Behind the piston of a 20 mm bore air cylinder, one part must clamp the piston to the rod, carry a ring magnet and hold the rear stop pad. Positions run backward from the floor of the piston's socket.

- Piston: socket 12 H7, 1 mm deep.
- Rod tail: M6 × 0.75 male thread from 0.7 to 8.2 mm.
- Clamp: 3.3 kN, from 4 N m applied from behind before the pad goes on.
- Magnet: 19.4 × 12.2 × 4 mm, brittle, against the piston's rear face; it must not be clamped.
- Pad: 17 mm across and 2.5 mm thick, with a 10.2 mm hole. A snap bead at its back is 9.1 mm inside and 0.7 mm thick.
- The cylinder's rear wall is at 9.5 mm. The pad meets it with 1.1 kN, closing 0.6 mm, and no metal may touch.
- Yearly quantity: 20,000.

Making the nut itself the magnet's carrier saves a piece and some length. It is turned from 6061-T6 bar, light because it moves with the piston, and chromated.

The hub is 11.97 mm in diameter and 5.2 mm long: 1 mm centres in the piston's socket, 4 mm carries the magnet, and 0.2 mm is play. The clamping force therefore runs through the hub and never through the magnet.

About 7 mm of thread engages. A 6.4 mm relief, 1 mm deep, clears the end of the rod's thread.

The flange is 1.8 mm thick and backs both magnet and pad. Two 2 mm holes on a 15 mm circle take a pin driver; 4 N m puts 267 N on each pin, and the pad later covers the holes.

The rear stud is 10 mm across with a 9 mm neck for the pad's bead. It is 1.5 mm long, so the 2.5 mm pad stands 1 mm proud and can close 0.6 mm with 0.4 mm to spare.

The model, in CadQuery:

```python
"""Magnet spacer, built about Z.

Z = 0 is the stud's rear end, 8.5 mm behind the floor of the piston's socket; +Z points toward the piston.
"""

import cadquery as cq

BORE_D = 20
ROD_D = 10
CHAMFER = 0.3
EDGE_BREAK = 0.2
BUMPER_T = 2.5
BUMPER_PROUD = 1  # of the nearest metal that could strike
NECK_D = 9
NECK_W = 0.8
PISTON_D = BORE_D - 0.12
SOCKET_D, SOCKET_DEPTH = 12, 1  # H7, centres the spacer's hub
MAGNET_T = 4
MAGNET_PLAY = 0.2  # the hub, not the magnet, takes the clamping
STUD_D, STUD_L = ROD_D, BUMPER_T - BUMPER_PROUD  # for the rear bumper
FLANGE_T = 1.8
HUB_D, HUB_L = SOCKET_D - 0.03, MAGNET_T + MAGNET_PLAY + SOCKET_DEPTH
SPACER_L = STUD_L + FLANGE_T + HUB_L
TAIL_THREAD_D = 6
RUN_OUT_D, RUN_OUT_L = 6.4, 1  # clears the end of the tail's thread
PIN_HOLES, PIN_HOLE_D, PIN_CIRCLE_D = 2, 2, 15  # for a two-pin driver


def circles(part, *places):
    """The part's round edges about Z at each (diameter, z)."""
    return part.edges("%CIRCLE").filter(
        lambda e: any(abs(2 * e.radius() - d) < 1e-3 and (e.Center() - cq.Vector(0, 0, z)).Length < 1e-3
                      for d, z in places))


spacer = (
    cq.Workplane("XZ")
    .polyline([(0, 0), (STUD_D / 2, 0), (STUD_D / 2, STUD_L - NECK_W), (NECK_D / 2, STUD_L - NECK_W),
               (NECK_D / 2, STUD_L), (PISTON_D / 2, STUD_L), (PISTON_D / 2, STUD_L + FLANGE_T),
               (HUB_D / 2, STUD_L + FLANGE_T), (HUB_D / 2, SPACER_L), (0, SPACER_L)])
    .close()
    .revolve(360, (0, 0), (0, 1))
)
spacer = (
    spacer.faces(">Z").workplane(origin=(0, 0, SPACER_L))
    .cboreHole(TAIL_THREAD_D, RUN_OUT_D, RUN_OUT_L)
    .polarArray(PIN_CIRCLE_D / 2, 0, 360, PIN_HOLES)
    .hole(PIN_HOLE_D)
)
spacer = circles(spacer, (STUD_D, 0), (PISTON_D, STUD_L), (HUB_D, SPACER_L)).chamfer(CHAMFER)
spacer = circles(spacer, (PISTON_D, STUD_L + FLANGE_T), (RUN_OUT_D, SPACER_L), (TAIL_THREAD_D, 0)).chamfer(EDGE_BREAK)

result = spacer
```
